Each cable arm of a gym carries a swivelling pulley head on a hollow spigot. Something must close the arm's upper end and hold that spigot. Two per machine, so 2,000 a year.

Datum: the cut end of the arm, a flat-oval steel tube 80 x 40 x 3 mm.
- The spigot is steel, on the tube's centreline. Its foot is 28 mm in diameter and runs from 4 mm below the datum to 9 mm above it.
- The swivelling hub, 42 mm in diameter, begins 9 mm above the datum and must turn freely.
- The gym's cable runs down through the spigot into the arm.
- A 500 N cable pull acts across the spigot, up to 185 mm above the hub's side of this piece, from any direction.
- Indoor use, with sweat.

The pull makes 500 N x 185 mm = 93 N m at the spigot's root, and it can come from any side. A flat plate across the tube's end passes that into the whole wall of the tube.

I cut it by laser from 6 mm mild steel. That leaves 3 mm below the turning hub. The spigot's foot then stands out on both faces, 4 mm below and 3 mm above, so it can be welded on both before the tube closes off the underside. Two beads 6 mm apart hold it upright better than one.

The outline is the tube's own oval grown by 3 mm all round, 86 x 46 mm, which gives a ledge for a fillet weld outside the tube. The hole is 28.2 mm, close enough to centre the spigot without a fixture. The plate is powder coated with the arm.

CAD program (FreeCAD, mm):

```python
"""Arm top."""

import FreeCAD as App
import Part
from FreeCAD import Vector

OVAL_UP = (80, 40, 2, 20)
STOUT_T = 6
SPIGOT_FOOT = 28

grow = 3
depth, width = OVAL_UP[0] + 2 * grow, OVAL_UP[1] + 2 * grow

r = width / 2
x = depth / 2 - r

outline = Part.Wire([
    Part.LineSegment(Vector(-x, -r, 0), Vector(x, -r, 0)).toShape(),
    Part.Arc(Vector(x, -r, 0), Vector(x + r, 0, 0), Vector(x, r, 0)).toShape(),
    Part.LineSegment(Vector(x, r, 0), Vector(-x, r, 0)).toShape(),
    Part.Arc(Vector(-x, r, 0), Vector(-x - r, 0, 0), Vector(-x, -r, 0)).toShape(),
])
plate = Part.Face(outline).extrude(Vector(0, 0, STOUT_T))
hole = Part.makeCylinder((SPIGOT_FOOT + 0.2) / 2, STOUT_T + 2, Vector(0, 0, -1))

result = plate.cut(hole)
Part.show(result)
```
